This is the hand grip and back shell of an electronic pipette. Heights are from its foot, depths from the drive's upright axis.
- Drive unit: 24 mm wide, from 28.2 mm in front to 13.4 mm behind. Two 2.9 mm screws, 8.7 mm either side and 14 mm in front, hold it 4.5 mm up and pull upward with 240 N in all.
- A 22 mm ejector sleeve slides through the foot. Its arm stops 4.5 mm up, 21.5 mm in front, under 45 N from the thumb. The index finger resists this about 10 mm behind the grip.
- Top cover: the seam rises backward at 30° to 131 mm up, 13 mm behind, then at 60° along the display. Two 2.2 mm screws, square to the display, hold it from inside the cell's bay, 10 mm either side and 184 mm up.
- Ejector button, on the front: its lower edge rises backward at 39°, through 96.5 mm up, 22.5 mm in front. It comes down 14.5 mm with the sleeve, outside the grip.
- Cell, 25 × 35 × 8 mm, changed from behind.
- Battery cover: two 2.2 mm screws on the middle line, one 140.5 mm up and 33 mm behind, the other 186 mm up and 62 mm behind.
- Micro-USB plug, 10.6 × 8.5 mm: enters at the upper end, across the top cover's seam.
- Charging contacts, 3.5 mm shanks: 20.3 mm either side, 50.3 mm behind, 178 mm up.
- Grip within 35 × 55 mm.
- Ethanol wipes; 6,000 a year.

Grip, finger rest and back shell have to carry 240 N from below and 45 N from the thumb, so I make them one piece. Polypropylene bears ethanol, and injection moulding suits 6,000 a year.

The wall is an even 1.8 mm. The grip widens upward from 28 × 41 mm to 31 × 46 mm, so a long core can draw out at the top.

Each foot screw bears on a 2 mm floor. With 120 N under a head drawn 4.9 mm across, round a 3.2 mm hole, 120 / 10.8 gives 11 N/mm², against a yield of about 30.

A hook over the index finger carries the pipette and resists the thumb. It is 17 mm wide and 4.2 mm thick: 45 N × 10 mm / 29 mm³ gives 15 N/mm².

A rib in the foot stops the ejector's arm. The cell lies in a bay, 25.5 to 26 mm wide beside it and open to the back, whose 1.5 mm walls part it from the electronics, with a window for its plug. The contacts' bores are 3.42 mm, which grips a 3.5 mm shank.

CAD program (build123d, mm):

```python
"""Housing. Grip, finger hook and the back of the display end, in one piece.
The drive's axis is the z axis, the front faces -Y, and the foot is at z = 113."""

from functools import cache
from math import cos, hypot, radians, sin, sqrt, tan
from build123d import *

DRAFT = 0.6
WALL = 1.8
PLAY = 0.2
PRESS = 0.08
PILOT = 1.75
SCREW_HOLE = 2.5
BOSS_D = 4.8
EJECT = 14.5
ROD_Y = -21.5
SLEEVE_D, ARM_Z, BUTTON_Z = 22, 132, 219
FOOT_AT, FOOT_Z, LEG_D, FOOT_WELL = [(-8.7, -14), (8.7, -14)], 117.5, 6.4, 6.2  # for tapping screws 2.9
ROWS = [(64, 13.4, -24.5, 13.6, 0, 1), (86, 13.7, -25.5, 13.9, 0, 1), (108, 14, -26.5, 14.2, 0, 1), (130, 14.3, -27.5, 14.5, 0, 1),
        (152, 14.6, -28.5, 14.8, 0, 1), (174, 14.9, -29.5, 15.1, 0.1, 0.9), (195, 15.3, -30.5, 15.8, 0.45, 0.6), (215, 16.3, -31.5, 18.5, 0.85, 0.1),
        (233, 19.3, -34, 26, 1, 0.1), (250, 21.8, -30, 38, 0.9, 0.4), (267, 22.2, -20, 52, 0.7, 0.7), (284, 22, -10, 64.5, 0.5, 0.8),
        (302, 21.5, 0, 72.5, 0.6, 0.8), (322, 20.5, 10, 78, 0.7, 0.8), (342, 19, 20, 83, 0.7, 0.8)]
GRIP_Z, CREASE_Y, CREASE_R, EDGE_R = 113, -13, 100, 2.8  # the grip's back runs straight to its foot, for the core's draft
NOSE_Y = -18.2
NOSE_FLAT = 9.5
FINGER_AT, FINGER_R, FINGER_ARC, FINGER_W, FINGER_T = (0, 24, 200), 34, 40, 17, 4.2
LEAN = 30
PANEL = Plane((0, 13, 268.5), x_dir=(1, 0, 0), z_dir=(0, -cos(radians(LEAN)), sin(radians(LEAN))))
PANEL_SIDE = Plane(PANEL.origin, x_dir=PANEL.y_dir, z_dir=(1, 0, 0))
CROWN_R, BEND_V, BEND_R, BEND_ARC, CREASE_W, RIM_W = 120, -17, 60, 31, -14, -13.5
COVER_SEAM = [(-75, 20.5), (-21, -11), (-20.3, RIM_W), (80, RIM_W)]
BOARD_END = 57.5
USB_B = 11.5
USB_LOW = -16.9
COVER_SCREWS = [(-10, 42), (10, 42)]
BAY_W, BAY_WALL, BAY_B, BAY_Z, BAY_H = -16.5, 1.5, 26.5, 276.5, 56
LID_SCREWS, LEAD_HOLE = [(33, 253.5), (62, 299)], (8.5, 259)  # y and z, x and z
CONTACT_X, CONTACT_Y, CONTACT_Z, CONTACT_D, CONTACT_SHANK, CONTACT_L = 20.3, 50.3, 291, 7, 3.5, 4
CUT, KEEP = Mode.SUBTRACT, Mode.INTERSECT


def slab(plane, outline, thickness, mode=Mode.ADD):
    """An outline extruded evenly to both sides of its plane."""
    with BuildSketch(plane) as section:
        Polygon(*outline, align=None)
    extrude(section.sketch, thickness / 2, both=True, mode=mode)


def posts(places, d, start, end, mode=Mode.ADD, taper=DRAFT, plane=Plane.XY):
    """Round posts or holes, d across at start, that narrow toward end."""
    with BuildSketch(plane.offset(start)) as section:
        with Locations(*places):
            Circle(d / 2)
    extrude(section.sketch, end - start, taper=taper, mode=mode)


def blocks(places, size, start, end, mode=Mode.ADD, taper=DRAFT, plane=Plane.XY):
    """Rectangular ribs or pockets, of that size at start, that narrow toward end."""
    with BuildSketch(plane.offset(start)) as section:
        with Locations(*places):
            Rectangle(*size)
    extrude(section.sketch, end - start, taper=taper, mode=mode)


def pair(x, y=0):
    return [(-x, y), (x, y)]


def mirrored(half):
    return [*half, *[(-x, y) for x, y in reversed(half)]]


MIDDLE = [(0, 0)]


def crease(z):
    """The y of the handle's widest line: upright along the grip, then bending over to run with the display."""
    lean, at = radians(LEAN), PANEL.from_local_coords((0, 0, CREASE_W))
    start = at.Z - (at.Y - CREASE_Y) / tan(lean) - CREASE_R * tan(lean / 2)
    rise = min(max(z - start, 0), CREASE_R * sin(lean))
    return CREASE_Y + CREASE_R - sqrt(CREASE_R**2 - rise**2) + max(z - start - rise, 0) * tan(lean)


def arch(z, half, y, crown, full):
    """Half a section, from its widest line at y to its crown. full: 0 is an ellipse, 1 a rounded square. The sides lean in for draft."""
    rise = 0.63 + 0.37 * full
    side = [(half, 0), (half - 0.04 * rise * abs(crown - y), rise), (half * (1 + full) / 2, 1.6 - rise / 2)]
    return Edge.make_bezier(*[(x, y + k * (crown - y), z) for x, k in mirrored(side)])


@cache
def over_deck(drop=0.0):
    """The room over the crowned control face, which runs down past the display and curves out to the ejector button."""
    with BuildPart() as room:
        with BuildLine(PANEL_SIDE):
            Line((90, 0), (BEND_V, 0))
            bend = JernArc((BEND_V, 0), (-1, 0), BEND_R, -BEND_ARC)
            Line(bend @ 1, bend @ 1 + (bend % 1) * 35)
        with BuildSketch(Plane(PANEL.from_local_coords((0, 90, -drop)), x_dir=(1, 0, 0), z_dir=-PANEL.y_dir)):
            Rectangle(60, 80)
            with Locations((0, -CROWN_R)):
                Circle(CROWN_R, mode=CUT)
        sweep()
    return room.part


@cache
def handle(inset=0.0):
    """The handle's outer body or, with an inset, the room inside a wall of that thickness."""
    sections = []
    for k, (z, half, front, back, full_front, full_back) in enumerate(ROWS):
        below, above = ROWS[max(k - 1, 0)], ROWS[min(k + 1, len(ROWS) - 1)]
        side, fore, aft = (inset * hypot(1, (above[i] - below[i]) / (above[0] - below[0])) for i in (1, 2, 3))
        sections.append(Face(Wire([arch(z, half - side, crease(z), front + fore, full_front), arch(z, half - side, crease(z), back - aft, full_back)])))
    with BuildPart() as body:
        loft(sections)
        add(over_deck(inset), mode=CUT)
        with BuildSketch(PANEL_SIDE):
            with BuildLine():
                end = ThreePointArc((56.5 - inset, 4), (62.5 - inset, -14), (64 - inset, -42))
                Polyline(end @ 1, (100, -42), (100, 4), end @ 0)
            make_face()
        extrude(amount=30, both=True, mode=CUT)
        lofted = body.faces().filter_by(GeomType.BSPLINE).edges()
        trimmed = body.faces().filter_by(lambda f: f.geom_type in (GeomType.CYLINDER, GeomType.TORUS)).edges()
        fillet([e for e in trimmed if e in lofted or e.center().Z > CONTACT_Z], EDGE_R - inset)
        slab(Plane.YZ, [(-31, 0), (20, 0), (20, GRIP_Z + inset), (-19, GRIP_Z + inset), (-31, GRIP_Z + 3.5 + inset)], 40, CUT)
    return body.part


@cache
def over_seam():
    with BuildPart() as room:
        slab(PANEL_SIDE, [*COVER_SEAM, (80, 40), (-75, 40)], 60)
    return room.part


@cache
def nose_room(grow=0.0):
    """What lies in front of the ejector button's rear edge."""
    with BuildPart() as room:
        slab(Plane.XY.offset(BUTTON_Z), mirrored([(NOSE_FLAT + 20, -50), (NOSE_FLAT + 20, NOSE_Y + grow - 12), (NOSE_FLAT, NOSE_Y + grow)]), 60)
    return room.part


def skirt_edge(lift=0.0):
    """The plane of the button's lower edge, which rises toward the back."""
    return Plane((0, -22.5, 209.5 + lift), x_dir=(1, 0, 0), z_dir=(0, -sin(radians(39)), cos(radians(39))))


@cache
def bay(grow=0.0):
    """The cell's bay, open to the back."""
    with BuildPart() as room:
        with BuildSketch(Plane.XZ.offset(-80)):
            with Locations((0, BAY_Z)):
                RectangleRounded(BAY_B + 2 * grow, BAY_H + 2 * grow, 6 + grow)
        extrude(amount=70, taper=DRAFT)
        split(bisect_by=PANEL.offset(BAY_W + grow), keep=Keep.BOTTOM)
    return room.part


def finger_hook():
    tip = Plane(FINGER_AT, x_dir=(1, 0, 0), z_dir=(0, -cos(radians(FINGER_ARC)), sin(radians(FINGER_ARC))))
    with BuildPart() as hook:
        with BuildSketch(tip) as section:
            with Locations((0, FINGER_R)):
                Ellipse(FINGER_W / 2, FINGER_T / 2)
        revolve(axis=Axis(FINGER_AT, (1, 0, 0)), revolution_arc=FINGER_ARC + 4)
        revolve(section.sketch.split(Plane.YZ), Axis(FINGER_AT, -tip.y_dir), -180)
    return hook.part


with BuildPart() as fittings:
    add(bay(BAY_WALL))
    posts(FOOT_AT, LEG_D + 3, GRIP_Z, FOOT_Z)
    blocks([(0, ROD_Y)], (1.6, 18), GRIP_Z, ARM_Z - EJECT)  # the ejector's stop
    blocks(pair(CONTACT_X - 0.5, CONTACT_Z), (4.8, CONTACT_D + 1), -CONTACT_Y - 12, 3.3 - CONTACT_Y, plane=Plane.XZ)  # seats for the contacts' shanks
    add(handle(WALL / 2), mode=KEEP)
with BuildPart() as housing:
    add([handle(), finger_hook()])
    add([handle(WALL), over_seam()], mode=CUT)
    add(nose_room().split(skirt_edge(1)), mode=CUT)
    add(fittings.part)
    add(bay(), mode=CUT)
    for y, z in LID_SCREWS:
        with BuildPart():
            posts([(0, z)], BOSS_D + 0.6, 20 - y, -y, plane=Plane.XZ)
            split(bisect_by=PANEL.offset(BAY_W + 0.5), keep=Keep.BOTTOM)
        posts([(0, z)], PILOT + 0.1, -y, 18 - y, CUT, plane=Plane.XZ)
    with BuildSketch(Plane.XZ.offset(-20)):  # slots for the top cover's slanting screws, and a window that the cell's socket stands through
        with Locations(*[(x, PANEL.from_local_coords((x, v, BAY_W + BAY_WALL / 2)).Z) for x, v in COVER_SCREWS]):
            SlotOverall(SCREW_HOLE + 0.5, SCREW_HOLE, rotation=90)
        with Locations(LEAD_HOLE):
            RectangleRounded(7.4, 11, 1.5)
    extrude(amount=-32, mode=CUT)
    blocks([(0, BOARD_END + 4)], (USB_B, 8), RIM_W + 0.5, USB_LOW, CUT, plane=PANEL)
    posts(MIDDLE, SLEEVE_D + 0.3, GRIP_Z, GRIP_Z + WALL + 0.1, CUT, taper=0)
    posts(FOOT_AT, FOOT_WELL, GRIP_Z, FOOT_Z - 2, CUT)
    posts(FOOT_AT, 3.2, GRIP_Z, FOOT_Z, CUT, taper=0)
    for side in (-1, 1):
        posts([(CONTACT_Y, CONTACT_Z)], CONTACT_D + PLAY, side * (CONTACT_X + 3), side * CONTACT_X, CUT, plane=Plane.YZ)
        posts([(CONTACT_Y, CONTACT_Z)], CONTACT_SHANK - PRESS, side * CONTACT_X, side * (CONTACT_X - CONTACT_L), CUT, 0, Plane.YZ)

result = housing.part
```
